The front panel of a firefighting robot holds its lamps and camera and closes an opening in the hull. Something has to seal the joint. All positions are from the panel's middle, x across and y up.
- Panel: 444 × 148 mm, flat at the back.
- Opening in the hull's wall: 392 × 96 mm, corner radius 6; the lamps' frames fill it to within 4 mm at the sides.
- The wall is flat down to y = -73.3, where a bend begins.
- Twelve M6 screws: x = 0, ±80 and ±160 at y = 58 and y = -62, and x = ±204 at y = -2. They pass through 8.7 mm holes in the wall into open nuts on its inside; a compound seals their threads.
- Gap when tightened: 1.2 mm.
- Hose jets (IP65) and radiant heat from fires.
- 100 needed a year.

Heat decides the material: silicone sheet, which also stays soft enough to follow the wall. It is cut 1.5 mm thick, so the 1.2 mm gap squeezes it by a fifth.

The shape is a single frame without joints, laser cut, which needs no die. Its window is the same 392 × 96 mm as the opening, so no rubber hangs in the way of the lamps' frames. Outside it measures 438 × 144 mm, a little less than the panel, which hides the edge. The lower edge lies at y = -72, still on the flat, with 1.3 mm to spare for error in the bend's place. A gasket as tall as the panel would run 0.7 mm onto the bend; at the bend's radius of 9 mm the wall falls away by only 0.03 mm there, a tenth of the squeeze. The twelve screw holes are 6.6 mm and lie inside the frame, with at least 4.7 mm of rubber between each hole and the opening. The wall's holes are wider, so at least 3.65 mm of that is pressed. Water that runs in along a screw is stopped by the compound on its thread, not by the gasket.

The model, in CadQuery:

```python
"""Panel gasket."""

import cadquery as cq

BOTH = (1, -1)
CLEAR = {3: 3.4, 4: 4.5, 5: 5.5, 6: 6.6, 8: 9, 10: 11, 16: 18}
PANEL_W = 444
PANEL_H = 148
GASKET_T, SQUEEZE = 1.2, 0.2  # a gasket as fitted, and the share by which it is squeezed
OPENING = (392, 96)
PANEL_SCREWS = [(80 * i, 60 * e - 2) for e in BOTH for i in range(-2, 3)] + [(204 * e, -2) for e in BOTH]

thickness = GASKET_T / (1 - SQUEEZE)


def rounded_sheet(width, height, radius):
    return (
        cq.Workplane("XY")
        .box(width, height, thickness, centered=(True, True, False))
        .edges("|Z")
        .fillet(radius)
    )


result = (
    rounded_sheet(PANEL_W - 6, PANEL_H - 4, 4)
    .cut(rounded_sheet(*OPENING, 6))
    .faces(">Z")
    .workplane(origin=(0, 0, 0))
    .pushPoints(PANEL_SCREWS)
    .hole(CLEAR[6])
)
```
